- This part joins a round robot tool changer, 90 mm across, to a gripper frame of two parallel 30 mm profiles.
- All positions are from the changer's axis. On top: the changer's flat rear face with four M5 threads on a 50 mm circle, on the diagonals. Screws come from below with 9 mm washers, 9 kN each.
- Below: slots 80 mm apart, 3 mm lips. M5 x 12 screws on an 80 mm square, with 0.6 mm washers, run into nuts whose far side lies 4 mm below the lips' undersides.
- A 16 mm hose passes through the middle. Hose fittings stand out round the changer's rim, just above this part.
- Peak load 60 N m bending with 400 N pull; daily load 20 kg, 100 mm off the axis, at 1.5 g.
- Limits: 110 mm square, 80 g.
- 1,500 a year, no dies.

A flat part with no bends and no budget for dies suits laser cutting. The holes are then drilled and countersunk in a jig, and the plate is tumbled and anodised.

Thickness is caught between two needs. At 4 mm I estimate 180 MPa at peak load, against 240 yield for 6061-T6; 3 mm would see (4/3)² as much, 320 MPa. At 4 mm the screws reach 12 - 0.6 - 4 = 7.4 mm down and fill the nuts, which end at 7 mm; 5 mm would leave their last threads empty. Daily load gives at least 180 x 29.4 / 60 = 88 MPa, still to be tested.

In a plain 90 mm square the corner holes would lie only 2.4 mm from the edge, so ears of 10 mm radius stand out round them. That saves about 15 g over a 100 mm square and leaves less plate under the fittings.

The 39 mm centre opening passes the hose and still leaves the washers, whose inner edges lie 20.5 mm out, fully supported. Four 15 mm openings save another 8 g. The whole weighs 70 g.

CAD program (build123d, mm):

```python
"""Adapter plate."""

import math
from build123d import *

EDGE = 0.3  # broken edges and lead-ins
MOUNT_CIRCLE = 50
MOUNT_COUNT = 8
PLATE_T = 4
PLATE_WAIST = 90
EAR_PITCH = 80
EAR_R = 10
EAR_BLEND_R = 5
PLATE_EDGE_R = 0.4  # from tumbling
PLATE_HOLE_D = 5.3  # ISO 273 fine for M5
CENTRE_OPENING_D = 39
SIDE_OPENING_D, SIDE_OPENING_SPAN, SIDE_OPENING_COUNT = 15, 64.5, 4
SIDE_OPENING_MOUTH_D = 16.2  # countersunk on top, the changer's side


def at_bearing(radius, bearing):
    """x and y of a point at that bearing, in degrees clockwise from +y as seen from above."""
    return radius * math.sin(math.radians(bearing)), radius * math.cos(math.radians(bearing))


MOUNT_PLACES = [at_bearing(MOUNT_CIRCLE / 2, k * 360 / MOUNT_COUNT) for k in range(MOUNT_COUNT)]
DISC_SCREW_PLACES = MOUNT_PLACES[1::2]
SIDE_OPENING_PLACES = [at_bearing(SIDE_OPENING_SPAN / 2, k * 360 / SIDE_OPENING_COUNT) for k in range(SIDE_OPENING_COUNT)]
EAR_PLACES = [(x * EAR_PITCH / 2, y * EAR_PITCH / 2) for x, y in ((-1, -1), (1, -1), (1, 1), (-1, 1))]


def plate_outline():
    with BuildSketch() as outline:
        Rectangle(PLATE_WAIST, PLATE_WAIST)
        with Locations(*EAR_PLACES):
            Circle(EAR_R)
        fillet([v for v in outline.vertices() if math.isclose(max(abs(v.X), abs(v.Y)), PLATE_WAIST / 2, abs_tol=1e-6)], EAR_BLEND_R)
    return outline.sketch


outline = plate_outline()
with BuildPart() as plate:
    with BuildSketch():
        add(outline)
        Circle(CENTRE_OPENING_D / 2, mode=Mode.SUBTRACT)
    extrude(amount=PLATE_T)
    fillet(plate.edges().filter_by(Plane.XY), PLATE_EDGE_R)
    with Locations(*[(x, y, PLATE_T) for x, y in SIDE_OPENING_PLACES]):
        CounterSinkHole(SIDE_OPENING_D / 2, SIDE_OPENING_MOUTH_D / 2, counter_sink_angle=90)
    with Locations(*[(x, y, PLATE_T) for x, y in EAR_PLACES + DISC_SCREW_PLACES]):
        CounterSinkHole(PLATE_HOLE_D / 2, PLATE_HOLE_D / 2 + EDGE, counter_sink_angle=90)

result = plate.part
```
